A ratchet holds the raised grate of a grill. This part is welded to its pawl: the cook swings the pawl clear with it, and its weight must bring the pawl back. Datum: the pawl's pivot axis and outer face.

- The pawl's tail is an 18 mm wide plate of 304 that ends 59 mm from the pivot. At rest it hangs 22° from plumb, towards the cook. It swings 18° further to release.
- The pivot's nut needs 12 mm of radius.
- A handwheel turns on an axis 66 mm above the pivot. Its rim, 113 mm in outer radius, lies 29 to 45 mm out from the datum face. The other hand is on it, or on its knob, which stands out from the rim to 101 mm from the datum face and sweeps a radius of 121 mm.
- A sliding guide passes 5 mm behind the datum face.
- Return torque: at least 40 N·mm at rest, without a spring.
- Heat and rain. 300 a year.

The hand has to come out past the rim without touching it, so the handle first runs down behind the wheel and then turns outwards below it. One 10 mm 304 rod does this with three bends of 15 mm radius.

It starts 24 mm from the pivot, clear of the nut, which leaves a 35 mm lap on the tail for the weld. It reaches 145 mm down, goes 60 mm outwards and comes back up as a loop with 50 mm inside for the fingers. The last bend points the rod's end inwards, away from the hand. The loop stays 32 mm from the rim at rest and about 26 mm when swung. The knob passes the loop no nearer than the rim does, but the hand on the loop stands out past it, under the knob. With the pawl swung, the loop's top is 139 mm from the wheel's axis and the knob sweeps 121 mm, which leaves 18 mm. A gloved finger takes about 25 mm, so a hand on the knob strikes the one on the loop: as drawn, the handle fails here. Its first straight must grow from 106 to 146 mm. That leaves 57 mm, room for a finger of each hand, and the longer rod returns the pawl harder.

The rod weighs about 0.155 kg, centred some 103 mm from the pivot. At 22° that gives 1.52 N × 103 mm × sin 22° = 59 N·mm, so its own weight returns the pawl.

The part in OpenSCAD (millimetres):

```openscad
/*
Pawl handle.

Origin: the middle of the rod's welded end, 24 mm from the pivot axis and
5 mm out from the pawl's outer face. x runs down the tail, y outwards.
*/

$fn = 96;

PAWL_ROD_D = 10;
PAWL_PATH = [[106, 90, 15], [30, 90, 15], [28, 90, 15], [15, 0, 0]];  // straight, angle, radius
d = PAWL_ROD_D;
eps = 0.01;

// Straight length of rod along x, run into the bends before and after it
module straight_rod(length, before, after) {
    translate([-before, 0, 0])
        rotate([0, 90, 0])
            cylinder(h = length + before + after, d = d);
}

// Bend to the left, starting at the origin along x
module bend(angle, radius) {
    translate([0, radius, 0])
        rotate([0, 0, -90])
            rotate_extrude(angle = angle)
                translate([radius, 0])
                    circle(d = d);
}

// Each step carries on from the end and heading of the one before
module bent_rod(path, i = 0) {
    if (i < len(path)) {
        straight = path[i][0];
        angle = path[i][1];
        radius = path[i][2];

        straight_rod(straight, i > 0 ? eps : 0, angle > 0 ? eps : 0);
        translate([straight, 0, 0]) {
            if (angle > 0)
                bend(angle, radius);
            translate([radius * sin(angle), radius * (1 - cos(angle)), 0])
                rotate([0, 0, angle])
                    bent_rod(path, i + 1);
        }
    }
}

bent_rod(PAWL_PATH);
```
